The diaphragm parts liquid from driving air in a small pump and moves 9.5 mm either way, 6 million strokes a year.

Datum: its axis and the mid-plane of its clamped rim. The rim is held between two faces 1.3 apart, out to radius 44.5, each with a groove at radius 40.5 that is 1.4 deep, 3.2 wide at its mouth and 2.2 at its root. The middle is held between two plates, also 1.3 apart, round a metal collar 8.5 across. The liquid-side plate has a groove at radius 7.5, 1 deep and 3.6 wide at its root. Between radius 15.5 and 38 the diaphragm is free, and it bears on edges rounded to 5 and 6.

Water-based ink, dilute acid or alkali on one side, air up to 7 bar on the other, 5 to 50 °C. Two per pump make 16,000 a year.

A thermoplastic elastomer resists the liquids and can be injection moulded, which suits 16,000 a year. It is gated in the centre, and punching the 8.6 hole for the collar removes the gate.

The free span is 22.5. At 9.5 of travel the straight distance across it is √(22.5² + 9.5²) = 24.4, so a flat sheet would stretch at every stroke. One convolution 5.5 high, made of arcs of a single radius, is 25.9 long. It rolls instead, and the spare length wraps round the rounded edges. Bending still strains it by an estimated 16% at full travel, to be proved by a life test.

The sheet is 1.5 thick, so the 1.3 gaps squeeze it 13%. A rim bead 4.8 high closes into 4.1, which is 15%, and keeps the rim from creeping inward. A second bead, 1.2 proud on the liquid side, is pressed into the plate's groove and seals round the collar.

The model, in CadQuery:

```python
"""Diaphragm. One broad convolution of three arcs of equal radius, which rolls through the stroke without pulling taut, between a bead at its rim and one round its eye."""

import math

import cadquery as cq

DIAPHRAGM_R = 43
DIAPHRAGM_T = 1.5
BEAD_R = 40.5
BEAD_T = 4.8
WAVE_IN = 15.5
WAVE_OUT = 38
WAVE_H = 5.5
EYE_R = 7.5
EYE_W = 2.2
EYE_H = 1.2
COLLAR_D = 8.5

flank = (WAVE_OUT - WAVE_IN) / 4
half_t = DIAPHRAGM_T / 2

# half the thickness, square to the slope where the arcs meet
slope = 2 * math.atan2(WAVE_H / 2, flank)
dx = half_t * math.sin(slope)
dz = half_t * math.cos(slope)

membrane = (
    cq.Workplane("XZ")
    .moveTo(COLLAR_D / 2 + 0.05, half_t)
    .lineTo(WAVE_IN, half_t)
    .tangentArcPoint((WAVE_IN + flank - dx, WAVE_H / 2 + dz), relative=False)
    .tangentArcPoint((WAVE_OUT - flank + dx, WAVE_H / 2 + dz), relative=False)
    .tangentArcPoint((WAVE_OUT, half_t), relative=False)
    .lineTo(DIAPHRAGM_R, half_t)
    .lineTo(DIAPHRAGM_R, -half_t)
    .lineTo(WAVE_OUT, -half_t)
    .tangentArcPoint((WAVE_OUT - flank - dx, WAVE_H / 2 - dz), relative=False)
    .tangentArcPoint((WAVE_IN + flank + dx, WAVE_H / 2 - dz), relative=False)
    .tangentArcPoint((WAVE_IN, -half_t), relative=False)
    .lineTo(COLLAR_D / 2 + 0.05, -half_t)
    .close()
    .revolve(360, (0, 0, 0), (0, 1, 0))
)

bead = (
    cq.Workplane("XY", origin=(0, 0, -BEAD_T / 2))
    .circle(BEAD_R + 2.2 / 2)
    .circle(BEAD_R - 2.2 / 2)
    .extrude(BEAD_T)
    .edges("%CIRCLE")
    .fillet(0.8)
)

eye = (
    cq.Workplane("XY", origin=(0, 0, DIAPHRAGM_T / 2 - EYE_H))
    .circle(EYE_R + EYE_W / 2)
    .circle(EYE_R - EYE_W / 2)
    .extrude(2 * EYE_H)
    .edges("%CIRCLE")
    .fillet(0.8)
)

result = membrane.union(bead).union(eye)
```
